On a drone's propeller, two folding blades turn on shoulder screws 48 mm apart, and a hub holds only the screws' lower ends. A part is wanted that ties the upper ends together. Each screw has a 6 mm shoulder, of which 3.5 mm is left free under its 10 mm head; below that a disc spring, 12.5 mm across, pushes up with 293 N. Between the screws the hub rises to 1.15 mm below the spring's top. At 4,200 rpm each blade pulls outward with 2.6 kN at a height 4.7 mm above the hub's face, and about 1.4 kN of it comes up here. It spins in rain and grit. Please plan for 240 a year.

Without a tie, the screw would be a cantilever: 2,600 N × 4.7 mm on a 6 mm shoulder is about 580 MPa of bending on every run-up. Held at both ends, it sees about half of that, and the two blades' pulls cancel along the strap.

At the screws the strap must be exactly 3.5 mm thick to fill the shoulder. Only the middle needs that, so a 2 mm plate, 22 x 100 mm with round ends, carries a rib 1.5 mm high and 13 mm wide, enough for the 10 mm heads. The underside is flat: it bears on the springs and clears the hub.

Through a hole, 16 × 2 + 7 × 1.5 = 42.5 mm² remain, so 1.4 kN gives 33 MPa, low enough for a load that returns at each start. The holes are 6.03 mm with a lead-in on top.

7075, milled from strip and faced to thickness, then tumbled and anodised.

The part in CadQuery (millimetres):

```python
"""Hub strap."""

import cadquery as cq

LEAD_IN = 0.5
RUN = 0.03  # a reamed running hole is this much over size
HUB_W = 22
BLADE_PIVOT = 24
BOLT_D = 6
STRAP_L, STRAP_T, RIB_L, RIB_W, RIB_T = 100, 2, 90, 13, 1.5

SIDES = (-1, 1)

rib = cq.Workplane("XY").slot2D(RIB_L, RIB_W).extrude(STRAP_T + RIB_T)

strap = (
    cq.Workplane("XY")
    .slot2D(STRAP_L, HUB_W)
    .extrude(STRAP_T)
    .union(rib)
    .faces(">Z")
    .workplane(origin=(0, 0, 0))
    .pushPoints([(side * BLADE_PIVOT, 0) for side in SIDES])
    .cskHole(BOLT_D + RUN, BOLT_D + RUN + 2 * LEAD_IN, 90)
)

result = strap
```
